- Carries cables lengthwise through the frame of a battery cart, above a drive wheel, where loose cables could sag into the tyre.
- It passes eight upright plates through 33 mm holes in line. The first and last plates are 20 mm thick, centred 495 mm ahead of and 870 mm behind the cart's mid-length, and can be welded to.
- Contents: either one 15 mm motor cable, or one 7 mm and up to three 5 mm signal cables. Each end takes a rubber grommet with a 1.5 mm wall.
- The cables are pulled in after the frame is welded and painted.
- No load beyond the cables' weight. Need: 240 a year.

A round steel tube goes straight through the plates and stiffens itself between them, so it needs no clips. I take 32 x 2 mm tube, which slides through the 33 mm holes and has a 28 mm bore. With the grommet in, 25 mm is left: room for the 15 mm motor cable, or for the four signal cables side by side.

The length is 1,415 mm. That brings each end 15 mm past the outer face of its thick end plate, which leaves a collar to weld round and an edge for the grommet.

Both ends are sawn square, and there is no other work on the part. S235 welds to the plates and is painted with the frame.

The part in CadQuery (millimetres):

```python
"""Conduit. z runs rearward along the tube from its front end, which lies 520 ahead of the cart's mid-length."""

import cadquery as cq

CONDUIT_D = 32
CONDUIT_T = 2
CONDUIT_FROM = -520
CONDUIT_TO = 895

result = (
    cq.Workplane("XY")
    .circle(CONDUIT_D / 2)
    .circle(CONDUIT_D / 2 - CONDUIT_T)
    .extrude(CONDUIT_TO - CONDUIT_FROM)
)
```
